- Holds a robot's 3 mm load deck to the upright side plate of its box, one near each corner.
- Datum: the side plate's inner face, the deck's underside, and the block's own centre line.
- From the side plate: two M4 screws, 15 mm each side of the centre line, 6 mm below the deck.
- From the deck above: four M5 screws, 39 and 65 mm in from the side plate, 17 mm each side of the centre line. They reach 9 mm below the deck's underside.
- Worst load: 70 N downward, if the whole payload stands over one block.
- Light weight matters, as the robot is carried by hand.
- Indoors, seen from outside through gaps.
- 200 a year.

Six screws from two directions need threads, so the block is metal: 6061-T6 aluminium, milled from bar and anodised black with the threads masked.

It is 72 × 50 × 12 mm. The length carries 7 mm past the far deck screws, and the width 8 mm past their centres. The M5 threads run right through; the M4 ones are 9 mm deep.

With 70 N at the far screws, the block pries on its lower edge, 6 mm under the M4 screws. Each then pulls 70 × 65 / 6 / 2 = 380 N, or 43 N/mm² in the thread, which is modest.

The middle does little work, so I open two 25 mm windows there. They take out about a quarter of the metal and leave a 5 mm web between them.

CAD program (build123d, mm):

```python
"""Deck block. Its end at x = 0 meets the side plate, its top at z = 0 the lower deck"""

from build123d import *

CORE = {3: 2.5, 4: 3.3, 5: 4.2}
PITCH = {2: 0.4, 3: 0.5, 4: 0.7, 5: 0.8, 8: 1.25}
SIDES = (-1, 1)
HALF = 149  # to the side plates' inner faces
DECK_SCREWS_X = (84, 110)
DECK_SCREW_PITCH = 34
DECK_BLOCK_L, DECK_BLOCK_W, DECK_BLOCK_H, DECK_BLOCK_PITCH = 72, 50, 12, 30
DECK_BLOCK_WINDOW_D, DECK_BLOCK_WINDOWS_X, DECK_BLOCK_TAP = 25, (97, 127), 9
X = Vector(1, 0, 0)
TOP = (Align.CENTER, Align.CENTER, Align.MAX)


def frame(origin, z_dir, x_dir=None):
    return Location(Plane(origin=origin, x_dir=x_dir, z_dir=z_dir))


def pair(x_pitch, y_pitch, at=(0, 0)):
    return [(at[0] + s * x_pitch / 2, at[1] + s * y_pitch / 2) for s in SIDES]


def tapped_hole(thread, depth):
    """A blind tapped hole down from z = 0, drilled three pitches deeper than its thread."""
    with BuildPart() as hole:
        Cylinder(thread / 2, depth, align=TOP)
        Cylinder(CORE[thread] / 2, depth + 3 * PITCH[thread], align=TOP)
    return hole.part


with BuildPart() as block:
    Box(DECK_BLOCK_L, DECK_BLOCK_W, DECK_BLOCK_H, align=(Align.MAX, Align.CENTER, Align.MAX))
    with Locations(*[p for x in DECK_SCREWS_X for p in pair(0, DECK_SCREW_PITCH, (x - HALF, 0))]):
        Hole(5 / 2)
    with Locations(*[(x - HALF, 0) for x in DECK_BLOCK_WINDOWS_X]):
        Hole(DECK_BLOCK_WINDOW_D / 2)
    with Locations(*[frame((0, y, -DECK_BLOCK_H / 2), X) for _, y in pair(0, DECK_BLOCK_PITCH)]):
        add(tapped_hole(4, DECK_BLOCK_TAP), mode=Mode.SUBTRACT)

result = block.part
```
